Under a folding racing quadcopter's body, one part closes the electronics bay, carries the battery and reaches forward to the camera. Datum: midway between the front pivots, this part's underside z = 0, +x aft, mm.

- Body underside at z = 9. M3 threads at (0, ±12.25) and (97, ±15). Locating hole 4.3 at (3, 0) and lengthwise slot 4.3 × 5.3 at (97.5, 0), both 2.5 deep. Leads must pass between the two parts.
- Flight controller on M3 posts, 30.5 square, centred at (44, 0).
- Camera holder: two legs 7.2 apart, turning on an M3 screw along y at x = -45.5, z = 11.5.
- Front motor leads come down at (-14, ±4).
- Battery below, 72 × 35, on two 15 mm straps; 165 g with extras. No screw head may stand out against it.
- Folded rear arms leave 45.5 of width.
- Upward knock at the camera hinge: 20 N.
- Up to 55 °C in a parked car. 100 a year.

A flat floor with a stiffer nose does all these jobs in one print. It is made solid in ABS, underside down, with posts and knuckle upward; the hinge bore is drilled.

- The floor is 43 mm wide and 3 mm thick, inside the 45.5 mm between the arms. Round vents lighten it, and four 16 × 2.5 mm slots take the straps.
- Posts up to z = 9 carry the body and leave 6 mm over the floor for leads. The front motors' leads come in over the thicker nose, which runs back to x = 8: they have 4 mm of height there, and 3.6 mm between the front pin and each post.
- The nose is 5 mm thick, with a 2 mm bevel below. Its window saves weight. Beside it, 20 N × 36 mm on two strips of about 25 mm³ gives 14 MPa.
- The knuckle is 6.6 mm wide, so the camera holder's legs slip over it with 0.6 mm of play and can be drawn tight.
- The screws in the battery's face are countersunk.
- The front pin and screws fix the position. The tail screws sit in slots with 0.5 mm of travel each way, because two long prints shrink unequally.

CAD program (CadQuery, mm):

```python
"""Nose plate. Origin between the front pivots, underside on z = 0."""

from math import acos, asin, cos, degrees, radians, sin, tan
import cadquery as cq

FRONT_SPAN = 24.5
FRONT_PIVOT_Y = FRONT_SPAN / 2
HINGE_X = -45.5
HINGE_Z = 15
EDGE = 0.4  # chamfer on bed edges and at the mouths of bores
PIVOT_BORE = 3.2
SCREW_CLEAR = 3.4
HUB_TOP = 11.5
FRICTION_T = 1
BODY_Z = HUB_TOP + FRICTION_T
BOSS_R = 7
TAIL_X = 102
REAR_BAY_TO = 93  # room for receiver, video transmitter and the board's USB plug
TAIL_SCREW_X = 97
TAIL_SCREW_Y = 15
PIN_D = 4  # two pins of the nose plate locate it under the body
PIN_H = 2  # inside the body
FRONT_PIN_X = 3
TAIL_PIN_X = (REAR_BAY_TO + TAIL_X) / 2  # in the middle of the tail's cross bar
TAIL_TRAVEL = 1  # body and plate shrink unequally: the front pin places them, and the tail's pin and screws sit in lengthwise slots
PLATE_Z = 3.5
NOSE_T = 3  # upright edge of the nose
KEEL_T = 2  # bevelled layer under it, against knocks
NOSE_H = KEEL_T + NOSE_T
NOSE_END = 8
FLOOR_T = 3
FLOOR_W = 43
FLOOR_CORNER = 5
FLARE_X = 3
NECK_X = -12
NECK_Y = 18
BROW_X = -39
BROW_Y = 13.5
TIP_Y = 6
NOSE_BLEND = 12
WINDOW_FROM = -28.5
WINDOW_TO = -8
WINDOW_W = 9.5
WINDOW_ANGLE = 17
WINDOW_CORNER = 1.5
KNUCKLE_W = 6.6
KNUCKLE_D = 8.5
KNUCKLE_R = KNUCKLE_D / 2
KNUCKLE_FOOT_X = -38
TAIL_POST_D = 8
BOARD_X = 44
BOARD_PITCH = 30.5  # M3 square of a 36 mm flight controller
VENT_D = 28
STRAP_PITCH = 54  # two 15 mm straps round a pack 35 mm wide
STRAP_Y = 18
STRAP_L = 16
STRAP_W = 2.5
END_VENTS_X = (18, 84)
END_VENT_D = 16
SUNK_D = 6.72
SIDES = (-1, 1)  # left, right
FRONT_PIVOTS = [(0, side * FRONT_PIVOT_Y) for side in SIDES]
TAIL_SCREWS = [(TAIL_SCREW_X, side * TAIL_SCREW_Y) for side in SIDES]
FRONT_PIN, TAIL_PIN = (FRONT_PIN_X, 0), (TAIL_PIN_X, 0)
BOARD_HOLES = [(BOARD_X + end * BOARD_PITCH / 2, side * BOARD_PITCH / 2) for end in SIDES for side in SIDES]


def polar(radius, angle, centre=(0, 0)):
    return (centre[0] + radius * cos(radians(angle)), centre[1] + radius * sin(radians(angle)))


def both_sides(points):
    """A closed outline from its half on +y."""
    outline = [(x, -y) for x, y in points] + list(points)[::-1]
    return outline + outline[:1]


def tail_slot(width, mouth, depth):
    """What is cut upward from z = 0 for a slot along x, whose mouth is countersunk at 90 degrees."""
    return (
        cq.Workplane("XY")
        .slot2D(TAIL_TRAVEL + mouth, mouth)
        .extrude((mouth - width) / 2, taper=45)
        .union(cq.Workplane("XY").slot2D(TAIL_TRAVEL + width, width).extrude(depth))
    )


tip_x, axis_z, post_top = HINGE_X - KNUCKLE_R, HINGE_Z - PLATE_Z, BODY_Z - PLATE_Z
bends = [(BROW_X, BROW_Y), (NECK_X, NECK_Y), (FLARE_X, FLOOR_W / 2)]
window_y = WINDOW_W / 2 + (WINDOW_TO - WINDOW_FROM) * tan(radians(WINDOW_ANGLE))
to_foot = cq.Vector(KNUCKLE_FOOT_X - HINGE_X, NOSE_H - axis_z)
back = polar(KNUCKLE_R, degrees(asin(to_foot.y / to_foot.Length) + acos(KNUCKLE_R / to_foot.Length)), (HINGE_X, axis_z))
screw_slot = tail_slot(SCREW_CLEAR, SUNK_D, post_top)
window = (
    cq.Sketch()
    .polygon(both_sides([(WINDOW_FROM, WINDOW_W / 2), (WINDOW_TO, window_y)]))
    .vertices()
    .fillet(WINDOW_CORNER)
)
floor = (
    cq.Workplane("XY")
    .box(TAIL_X, FLOOR_W, FLOOR_T, centered=(False, True, False))
    .edges("|Z")
    .fillet(FLOOR_CORNER)
    .faces(">Z")
    .workplane(origin=(0, 0, 0))
    .pushPoints([(BOARD_X, 0)])
    .circle(VENT_D / 2)
    .pushPoints([(x, 0) for x in END_VENTS_X])
    .circle(END_VENT_D / 2)
    .center(BOARD_X, 0)
    .rarray(STRAP_PITCH, 2 * STRAP_Y, 2, 2)
    .slot2D(STRAP_L, STRAP_W)
    .cutThruAll()
    .faces("<Z")
    .edges()
    .chamfer(EDGE)
)
nose = (
    cq.Sketch()
    .polygon(both_sides([(tip_x, TIP_Y), *bends, (NOSE_END, FLOOR_W / 2)]))
    .vertices("not (<X or >X)")
    .fillet(NOSE_BLEND)
)
plate = (
    cq.Workplane("XY")
    .placeSketch(nose)
    .extrude(NOSE_H)
    .cut(cq.Workplane("XY").placeSketch(window).extrude(NOSE_H))
    .faces("<Z")
    .edges()
    .chamfer(KEEL_T)
    .union(floor)
)
posts = (  # posts; the leads enter through the gap that they leave
    cq.Workplane("XY", origin=(0, 0, FLOOR_T))
    .pushPoints(FRONT_PIVOTS)
    .circle(BOSS_R)
    .pushPoints(TAIL_SCREWS)
    .circle(TAIL_POST_D / 2)
    .extrude(post_top - FLOOR_T)
)
pins = cq.Workplane("XY").pushPoints([FRONT_PIN, TAIL_PIN]).circle(PIN_D / 2).extrude(post_top + PIN_H)
plate = plate.union(posts).union(pins).faces(">Z").edges().chamfer(EDGE)
knuckle = (
    cq.Workplane("XZ")
    .polyline([back, (KNUCKLE_FOOT_X, NOSE_H), (tip_x, NOSE_H), (tip_x, axis_z)])
    .threePointArc((HINGE_X, axis_z + KNUCKLE_R), back)
    .close()
    .extrude(KNUCKLE_W / 2, both=True)
    .faces("|Y")
    .edges("not <Z")
    .chamfer(EDGE)
)
plate = (
    plate.union(knuckle)
    .copyWorkplane(cq.Workplane("XZ", origin=(HINGE_X, -KNUCKLE_W / 2, axis_z)))
    .pushPoints([(0, 0)])
    .cskHole(PIVOT_BORE, PIVOT_BORE + 2 * EDGE, 90)
    # the battery lies on this face: every head is flush
    .copyWorkplane(cq.Workplane(cq.Plane(origin=(0, 0, 0), xDir=(1, 0, 0), normal=(0, 0, -1))))
    .pushPoints(FRONT_PIVOTS + BOARD_HOLES)
    .cskHole(SCREW_CLEAR, SUNK_D, 90)
)
for x, y in TAIL_SCREWS:
    plate = plate.cut(screw_slot.translate((x, y, 0)))

result = plate
```
